Thirteen of these a year locate linear guides sideways on a machine's welded steel seats: nine stand at 320 mm pitch along the 28 mm wide foot of a rail, and four beside the 90 mm wide flanges of its guide blocks. Each stands on a ledge at least 15 mm wide, which is 0.5 mm higher than the ground seat beside it, and its locating face must be true to that seat. A passing guide block runs 6 mm above the rail's seat, and the sideways push can reach 1.4 kN.

The face has to line up with a seat that is ground after welding, so the lug is welded on first and ground in the same holding as the seat. A plain piece of S235 flat bar does for that.

Height is the tight dimension. The lug is 4 mm high on a ledge 0.5 mm above the seat, so its top is at 4.5 mm and the guide block passes 1.5 mm above it.

It is sawn 60 mm long. Even if one lug took the whole push, the pressure would be 1400 N / (60 x 4 mm) = 6 MPa.

The 12 mm bar loses 0.5 mm at the face. The 11.5 mm that remain leave 3.5 mm of the narrowest ledge for the weld behind.

CAD program (FreeCAD, mm):

```python
"""Datum lug. Its face y = 0 is ground in one holding with the seat beside it."""

import FreeCAD as App
import Part
from FreeCAD import Vector

GROUND = 0.5  # comes off each ground face
LUG = (60, 12 - GROUND, 4)

result = Part.makeBox(LUG[0], LUG[1], LUG[2], Vector(-LUG[0] / 2, 0, 0))
Part.show(result)
```
